- Ties three 10 mm rods together and carries changeable tooling.
- Datum: centre of the inner face. Rods at 0 and 27 each side along the long axis, each held by an M5 socket screw with its head below the outer face.
- The rods run in fixed bearings; the plate must not force them out of line.
- Tooling on the outer face: M5 on 58 x 18, with 3 mm dowels at 14 each side on the long axis. Swapped often.
- Carries 3 kg; 314 N steady push; 2 kN jerks through the middle screw. Screws are tightened to 3 N m.
- Room: 95 x 40 x 12. Damp air.
- 3,000 a year.

Tooling changes wear threads, so I choose mild steel over aluminium and accept about 90 g more. Bright flat bar, milled from both faces and nickel plated, gives the shape with little cutting.

At 70 x 28 the outline leaves 3.5 and 2.5 mm outside the M5 tooling threads. The thickness of 10 is a stack: a 5.3 counterbore hides the screw head, a 2 mm seat takes the rod, and 2.7 remains between them. With 2 kN under an 8.5 head that web sees 28 MPa of shear.

The seats are 10.1 across, so each rod can settle in its own bearings before its screw is tightened. One dowel gets a round hole, vented so that the pin can be pushed out. The other gets a slot, which forgives small errors in the tooling's pitch.

CAD program (CadQuery, mm):

```python
"""Tool plate. Steel plate that ties the three rods; z = 0 is its inner face, and x runs across the rods."""

from math import radians, tan
import cadquery as cq

GUIDE_PITCH = 54
LEAD_IN = 0.3
M5 = (5, 0.8, 4.2)
M5_CLEAR, M5_CBORE = 5.5, 9.5
DRILL_POINT = 140
THREAD_LEAD = 0.2
DOWEL_D, DOWEL_PITCH = 3, 28  # H7 hole and slot for ISO 8734 pins
DOWEL_DEPTH, DOWEL_SLOT_L, DOWEL_SLOT_DEPTH = 6, 4, 3
DOWEL_PILOT, DOWEL_PILOT_DEPTH = 2.8, 6.6
PLATE_L, PLATE_W, PLATE_T, PLATE_CHAMFER = 70, 28, 10, 0.6
TOOL_HOLES_L, TOOL_HOLES_W = 58, 18
ROD_SEAT_D = 10.1  # lets each rod find its bearing before its screw is tightened
ROD_SEAT_DEPTH, PLATE_CBORE_DEPTH = 2, 5.3
DOWEL_VENT_D = 2
GUIDE_ZS = (GUIDE_PITCH / 2, -GUIDE_PITCH / 2)
ROD_ZS = (0, *GUIDE_ZS)
TOOL_HOLES = [(s * TOOL_HOLES_L / 2, t * TOOL_HOLES_W / 2) for s in (1, -1) for t in (1, -1)]
UP, DOWN = (0, 0, 1), (0, 0, -1)


def point_length(d):
    """Length of a drill's point."""
    return d / 2 / tan(radians(DRILL_POINT / 2))


def half_section(points):
    """A closed outline of (diameter, z) beside the Z axis, to be revolved."""
    return cq.Workplane("XZ").polyline([(d / 2, z) for d, z in points]).close()


def stepped_hole(steps, lead=0.0, pointed=False):
    """A hole from z = 0 down through steps of (diameter, depth), with a chamfered mouth and a drill's point."""
    outline, top = [(0, 0)], lead
    if lead:
        outline.append((steps[0][0] + 2 * lead, 0))
    for d, depth in steps:
        outline += [(d, -top), (d, -depth)]
        top = depth
    outline.append((0, -top - pointed * point_length(steps[-1][0])))
    return half_section(outline).revolve(360, (0, 0, 0), (0, 1, 0)).val()


def holes(hole, points, z, outward):
    """Copies of a hole that run in against outward from points on the face at z."""
    face = cq.Workplane(cq.Plane((0, 0, z), (1, 0, 0), outward))
    return face.pushPoints(points).eachpoint(lambda loc: hole.moved(loc), True)


plate = (
    cq.Workplane("XY")
    .box(PLATE_L, PLATE_W, PLATE_T, centered=(True, True, False))
    .edges("|Z")
    .chamfer(PLATE_CHAMFER)
    .faces("<Z or >Z")
    .edges()
    .chamfer(PLATE_CHAMFER)
)
rods = [(x, 0) for x in ROD_ZS]
# Seats for the rods
seat = stepped_hole([(ROD_SEAT_D, ROD_SEAT_DEPTH), (M5_CLEAR, PLATE_T)], LEAD_IN)
plate = plate.cut(holes(seat, rods, 0, DOWN))
# Counterbores for the rod screws
cbore = stepped_hole([(M5_CBORE, PLATE_CBORE_DEPTH)], THREAD_LEAD)
plate = plate.cut(holes(cbore, rods, PLATE_T, UP))
# M5 tooling threads, chamfered at both ends
thread = stepped_hole([(M5[0], PLATE_T)], THREAD_LEAD)
for z, outward in ((0, DOWN), (PLATE_T, UP)):
    plate = plate.cut(holes(thread, TOOL_HOLES, z, outward))
# Vented dowel hole
dowel = stepped_hole([(DOWEL_D, DOWEL_DEPTH), (DOWEL_PILOT, DOWEL_PILOT_DEPTH)], THREAD_LEAD, pointed=True)
plate = plate.cut(holes(dowel, [(-DOWEL_PITCH / 2, 0)], PLATE_T, UP))
top_face = cq.Workplane("XY", origin=(0, 0, PLATE_T))
plate = plate.copyWorkplane(top_face).moveTo(-DOWEL_PITCH / 2, 0).hole(DOWEL_VENT_D)
# Dowel slot
plate = (
    plate.copyWorkplane(top_face)
    .moveTo(DOWEL_PITCH / 2, 0)
    .slot2D(DOWEL_SLOT_L, DOWEL_D)
    .cutBlind(-DOWEL_SLOT_DEPTH)
)

result = plate
```
